Inside a robot's helmet, one part joins the neck, both ears and the camera. Measure from the centre of the neck's top face.

- Neck: 54 mm in diameter with a 32 mm cable bore. Four M4 threads on a 43 mm circle, at 45° to forward.
- Ears: centred 68 mm up. The helmet's inner ear pads face this part at 62 mm to each side. Four M3 screws per ear, on a 71 mm circle at 45°, come from outside and must find their thread here.
- Camera: 72 g, back face 52 mm forward, centre 68 mm up. Two M3 screws from behind, at ±22.5 mm. Its lead leaves near the middle of its back.
- Helmet: inside half-width about 61 mm just above the neck's face and about 72 mm at 32 mm up.
- Loads: helmet and camera while walking. Indoor use.
- Number needed: 20 a year.

Everything bolts to flat faces that look in four directions, and the loads are small. One sheet of 3 mm 5052, laser-cut and bent five times, gives all those faces without a joint.

Four bends make a U, 66 mm wide, from ear to ear. A square corner at the bottom would stand 62 mm out, where the helmet has only about 61. The flanks therefore slant from 36 mm at the neck to 62 mm at 30 mm up. From there they run straight to 101 mm, which leaves about 6 mm of metal beside the upper ear screws.

The fifth bend raises a tongue, 58 mm wide, for the camera. A 28 × 12 mm slot in it lets the lead through, and a 32 mm hole continues the neck's bore.

The ear screws are tapped straight into the sheet. Six turns of M3 are enough for a light shell and save loose nuts inside a closed helmet.

CAD program (build123d, mm):

```python
"""Head frame. x forward, y to its left, z up; the centre of the neck's top face is at (0, 0, 1420)."""

import math
from functools import cache
from typing import NamedTuple
from build123d import *

PITCH = {2: 0.4, 2.5: 0.45, 3: 0.5, 4: 0.7, 5: 0.8, 6: 1, 8: 1.25}
CLEARANCE = {2: 2.4, 2.5: 2.9, 3: 3.4, 4: 4.5, 5: 5.5, 6: 6.6}
COUNTERBORE = {2.5: 5.2, 3: 6.2, 4: 8.2, 5: 9.5}
CAP = "ISO4762"
FLAT = "ISO10642"
NECK_BORE = 32
NECK_TOP = 1420
EAR_Z = 1488
EAR_SEAT = 73
EAR_T = 8
EAR_SCREWS = 71
HEAD_FRAME_T, HEAD_FRAME_HALF, CAMERA_X = 3, 62, 52
X, Y, Z = Vector(1, 0, 0), Vector(0, 1, 0), Vector(0, 0, 1)
CUT = Mode.SUBTRACT
DOWN = (Align.CENTER, Align.CENTER, Align.MAX)


def polar(r, angle, centre=(0, 0)):
    return centre[0] + r * math.cos(math.radians(angle)), centre[1] + r * math.sin(math.radians(angle))


def joined(arcs):
    """A face from corners, each a point or the start, middle and end of an arc."""
    edges = []
    for here, after in zip(arcs, arcs[1:] + arcs[:1]):
        if len(here) == 3:
            edges.append(Edge.make_three_point_arc(*here))
        if (here[-1] - after[0]).length > 1e-6:
            edges.append(Edge.make_line(here[-1], after[0]))
    return Face(Wire(edges))


def outline(*corners):
    """A polygon; a third number rounds that corner."""
    points, arcs = [Vector(*c[:2]) for c in corners], []
    for k, corner in enumerate(corners):
        p = points[k]
        if len(corner) < 3:
            arcs.append((p,))
            continue
        a, b = (points[k - 1] - p).normalized(), (points[(k + 1) % len(points)] - p).normalized()
        half = math.acos(a.dot(b)) / 2
        run, rise = corner[2] / math.tan(half), corner[2] / math.sin(half) - corner[2]
        arcs.append((p + a * run, p + (a + b).normalized() * rise, p + b * run))
    return joined(arcs)


def belt(*wheels):
    """The outline that runs anticlockwise round circles (x, y, r); a negative r is a hollow, 0 a corner."""
    leave = [math.atan2(b[1] - a[1], b[0] - a[0]) - math.acos((a[2] - b[2]) / math.dist(a[:2], b[:2])) for a, b in zip(wheels, wheels[1:] + wheels[:1])]
    arcs = []
    for k, (x, y, r) in enumerate(wheels):
        sweep = (leave[k] - leave[k - 1]) % math.tau - (math.tau if r < 0 else 0)
        arcs.append(tuple(Vector(*polar(r, math.degrees(leave[k - 1] + sweep * t), (x, y))) for t in ((0, 0.5, 1) if r else (0,))))
    return joined(arcs)


def disc(d, x=0, y=0):
    return Face(Wire.make_circle(d / 2, Plane((x, y, 0))))


def slot(a, b, width):
    return belt((*a, width / 2), (*b, width / 2))


def prism(sketch, along, start, end, mode=Mode.ADD):
    """Extrudes a sketch along "x" (drawn in y, z), "y" (drawn in x, z), "z", or the normal of a plane."""
    plane = {"x": Plane.YZ, "y": Plane.XZ, "z": Plane.XY}[along] if isinstance(along, str) else along
    way = -plane.z_dir if isinstance(along, str) and along == "y" else plane.z_dir
    extrude((plane.location * sketch).translate(way * start), amount=end - start, dir=way, mode=mode)


def frame(origin, z=Z, x=None):
    return Plane(origin, x_dir=x, z_dir=z).location


def spots(way, points):
    """Places on a face that looks along way."""
    return tuple(frame(p, way) for p in points)


def circle(count, d, z=0, start=None, way=Z):
    """A bolt circle about z, symmetric about the x axis."""
    first = 180 / count if start is None else start
    return spots(way, [(*polar(d / 2, first + 360 * k / count), z) for k in range(count)])


def holes(places, d, depth, countersink=0):
    with Locations(*places):
        Cylinder(d / 2, depth, align=DOWN, mode=CUT)
        if countersink:
            Cone(d / 2, countersink / 2, (countersink - d) / 2, align=DOWN, mode=CUT)


class Bolts(NamedTuple):
    """Like screws: places on the face that they enter, and grip, the depth at which their thread begins to hold."""
    places: tuple
    standard: str
    m: float
    length: float
    grip: float
    sink: float = 0

    @property
    def name(self):
        return f"{self.standard} M{self.m:g}x{self.length:g}"

    @property
    def head(self):
        return 0.1 if self.standard == FLAT else self.sink

    @property
    def thread(self):
        return math.ceil(2 * (self.head + self.length - self.grip + 1.6 * PITCH[self.m])) / 2

    def at(self, *frames):
        return self._replace(places=tuple(f * p for f in frames for p in self.places))

    def mouths(self):
        return [p * Pos(0, 0, -self.grip) for p in self.places]


def clear(*sets):
    """Clearance holes, with countersink or counterbore."""
    for b in sets:
        holes(b.places, CLEARANCE[b.m], b.grip + 1, round(2.24 * b.m + 0.2, 1) if b.standard == FLAT else 0)
        if b.sink:
            holes(b.places, COUNTERBORE[b.m], b.sink)


def tap(*sets, through=0):
    """Tapped holes; a blind one is drilled two pitches deeper."""
    for b in sets:
        holes([p * Pos(0, 0, 0.5) for p in b.mouths()], b.m, (through or b.thread) + 0.5)
        if not through:
            holes(b.mouths(), b.m - PITCH[b.m], b.thread + 2 * PITCH[b.m])


def strip(line, t):
    """The section of a bent sheet: line is one face, the metal lies to its left; bends have an inner radius of t."""
    points = [Vector(*p) for p in line]
    ways = [(b - a).normalized() for a, b in zip(points, points[1:])]
    near, far = [line[0]], [tuple(points[0] + Z.cross(ways[0]) * t)[:2]]
    for p, a, b in zip(points[1:], ways, ways[1:]):
        left = a.cross(b).Z > 0
        near.append((p.X, p.Y, 2 * t if left else t))
        far.append((*tuple(p + Z.cross(a + b) * (t / (1 + a.dot(b))))[:2], t if left else 2 * t))
    return outline(*near, line[-1], tuple(points[-1] + Z.cross(ways[-1]) * t)[:2], *far[::-1])


HALF_TURN = (Rot(0, 0, 0), Rot(0, 0, 180))
HEAD_FRAME_BOLTS = Bolts(circle(4, 43, NECK_TOP + HEAD_FRAME_T), CAP, 4, 10, HEAD_FRAME_T)
EAR = frame((0, EAR_SEAT, EAR_Z), Y, X)
EAR_BOLTS = Bolts(circle(4, EAR_SCREWS, EAR_T), CAP, 3, 20, EAR_T + EAR_SEAT - HEAD_FRAME_HALF, 3.2)
CAMERA_BOLTS = Bolts(spots(-X, [(CAMERA_X - HEAD_FRAME_T, y, EAR_Z) for y in (-22.5, 22.5)]), CAP, 3, 6, HEAD_FRAME_T)


@cache
def make_head_frame():
    t, half, top = HEAD_FRAME_T, HEAD_FRAME_HALF, EAR_Z + 33
    with BuildPart() as part:
        prism(strip([(-half, top), (-half, NECK_TOP + 30), (-36, NECK_TOP), (36, NECK_TOP), (half, NECK_TOP + 30), (half, top)], t), "x", -33, 33)
        prism(strip([(30, NECK_TOP), (CAMERA_X, NECK_TOP), (CAMERA_X, EAR_Z + 10)], t), "y", -29, 29)
        prism(disc(40, 0, EAR_Z), "y", -half, half, CUT)
        prism(disc(NECK_BORE), "z", NECK_TOP, NECK_TOP + t, CUT)
        prism(slot((-8, EAR_Z - 2), (8, EAR_Z - 2), 12), "x", CAMERA_X - t, CAMERA_X, CUT)
        clear(HEAD_FRAME_BOLTS, CAMERA_BOLTS)
        tap(EAR_BOLTS.at(*[turn * EAR for turn in HALF_TURN]), through=t)
    return part.part


result = make_head_frame()
```
